Between a spraying drone's hub and the folding joint of each arm runs a straight carrier, which also houses the motor's wires. Positions are radii from the hub's centre.

- Hub clamp: 30.1 mm bore, in two collars 8 mm wide at 95 and 175. A 3 mm spring pin enters from above at 95.
- The inner end stands at 80, where the wires enter through a rubber bush of 12 mm bore, pressed 6 mm into the tube.
- Folding joint: 30.1 mm socket from 241 to its seat at 292, with adhesive. Blind rivets of 3.2 mm enter at 246 from above and below.
- Wires: a coil 22 mm across lies inside.
- Load: 80 N upward at 700, in any weather and under wash water.
- Needed: 1,200 a year.

Bending decides this part. At the outer face of the outer collar, radius 179, the moment is 80 N × 0.521 m = 42 N m.

A 30 x 1 mm tube of 6061-T6 has a section modulus of 639 mm³, so it sees 65 MPa. At the rivets the moment is 36 N m, and the two holes cut the modulus to about 547 mm³, which gives 66 MPa. With a yield of 240 MPa, that leaves room for the stress peaks at the holes. The bore is 28 mm, so the coil of wire has 3 mm around it.

Stock tube is sawn to 212 mm and drilled, with no other shaping. The outer edges have 0.3 mm chamfers, to enter clamp and socket. The drilled tube is anodised black, against weather and wash water.

The pin's 3 mm hole goes through the upper wall only, 15 mm from the inner end, where the tube is hardly bent. The 3.3 mm rivet hole passes both walls, 166 mm from that end. Both lie in one plane, so that they set the folding joint upright.

CAD program (build123d, mm):

```python
"""Inner tube. z runs outward from its inner end, which stands at radius 80."""

from build123d import *

HUB_CLAMPS = (95, 175)  # along the arm
TUBE_D = 30
TUBE_WALL = 1  # aluminium of about the weight of 30 x 1.5 carbon tube, with two thirds of its stiffness
TUBE_BORE = TUBE_D - 2 * TUBE_WALL
TUBE_START = 80
TUBE_CHAMFER = 0.3
CLAMP_PIN = (3, 10, 0.6)  # diameter, length, wall: ISO 8752 spring pins through clamp and tube fix each rotor's radius and stand its axis upright
FOLD_R = 305
FORK_SEAT = -13
FORK_RIVET = -59
RIVET_HOLE = 3.3
INNER_TUBE_L = FOLD_R + FORK_SEAT - TUBE_START
LOW = (Align.CENTER, Align.CENTER, Align.MIN)


def arm_tube(length, rivet_z, pins):
    """The holes for the fold's rivets and for the clamps' pins lie in one plane; +x is up."""
    with BuildPart() as tube:
        Cylinder(TUBE_D / 2, length, align=LOW)
        chamfer(tube.edges().filter_by(GeomType.CIRCLE), TUBE_CHAMFER)
        Hole(TUBE_BORE / 2)
        with Locations(Plane.YZ.shift_origin((0, 0, rivet_z))):
            Hole(RIVET_HOLE / 2)
        with Locations([Plane.YZ.shift_origin((0, 0, z)) for z in pins]):
            Cylinder(CLAMP_PIN[0] / 2, TUBE_D, align=LOW, mode=Mode.SUBTRACT)
    return tube.part


INNER_TUBE = (INNER_TUBE_L, INNER_TUBE_L + FORK_RIVET - FORK_SEAT, [HUB_CLAMPS[0] - TUBE_START])

result = arm_tube(*INNER_TUBE)
```
